Small hand-turned cocks switch the air to each digit of an exercise glove. This part seals one of them, between the turning plug and its seat.

- Seat: 6.6 mm bore in acetal, with two opposite 1.7 mm ports.
- Plug: a 4.2 mm core with two flats 3.4 mm apart, in a groove 6.6 mm long. A 1.9 mm hole crosses it, square to the flats, at the groove's middle.
- Open, air passes straight through. After a quarter turn the ports are sealed from each other and from the room.
- Pressure from −60 to +105 kPa.
- The part turns with the plug, and its friction must hold the setting, yet let a weak hand turn it. It is greased.
- It is slipped over the plug's split end, then pushed into the seat with it.
- Five to a glove, 100,000 a year.

Acetal on acetal would need a precise fit to hold air, so a soft sleeve takes up the tolerance. Silicone stretches over the plug's end and recovers; it is pressed in a mould, with side pins for the ports.

The sleeve is 7.1 mm across. On the 4.2 mm core that makes a wall of 1.45 mm in a gap of 1.2 mm, a squeeze of 17 %. That seals the ports and gives the friction that holds the setting. Its hole copies the core and its flats, 0.09 mm smaller, so it grips and can't slip round.

Rubber keeps its volume, so the squeezed sleeve must grow longer. I make it 5 mm long; it ends at no more than 6.4 mm, inside the 6.6 mm groove. Two 2.3 mm ports leave room round the plug's 1.9 mm hole, so that the rubber doesn't close over it. A 0.35 mm chamfer at each end leads it into the seat.

CAD program (build123d, mm):

```python
"""Valve seal."""

from build123d import *

SEAL_D = 7.1
SEAL_L = 5
SEAL_PORT = 2.3
SEAL_STRETCH = 0.09
CORE_D = 4.2
CORE_FLATS = 3.4


def bore(d, x0, x1):
    return Solid.make_cylinder(d / 2, x1 - x0, Plane.YZ.offset(x0))


def plug_core(under=0):
    """The plug's section inside its sleeve, which the two flats turn."""
    with BuildSketch() as core:
        Circle((CORE_D - under) / 2)
        Rectangle(CORE_FLATS - under, CORE_D + 1, mode=Mode.INTERSECT)
    return core.sketch


core = plug_core(SEAL_STRETCH)
with BuildPart() as seal:
    Cylinder(SEAL_D / 2, SEAL_L)
    chamfer(seal.edges().filter_by(GeomType.CIRCLE), 0.35)
    extrude(core, SEAL_L, both=True, mode=Mode.SUBTRACT)
    add(bore(SEAL_PORT, -SEAL_D, SEAL_D), mode=Mode.SUBTRACT)

result = seal.part
```
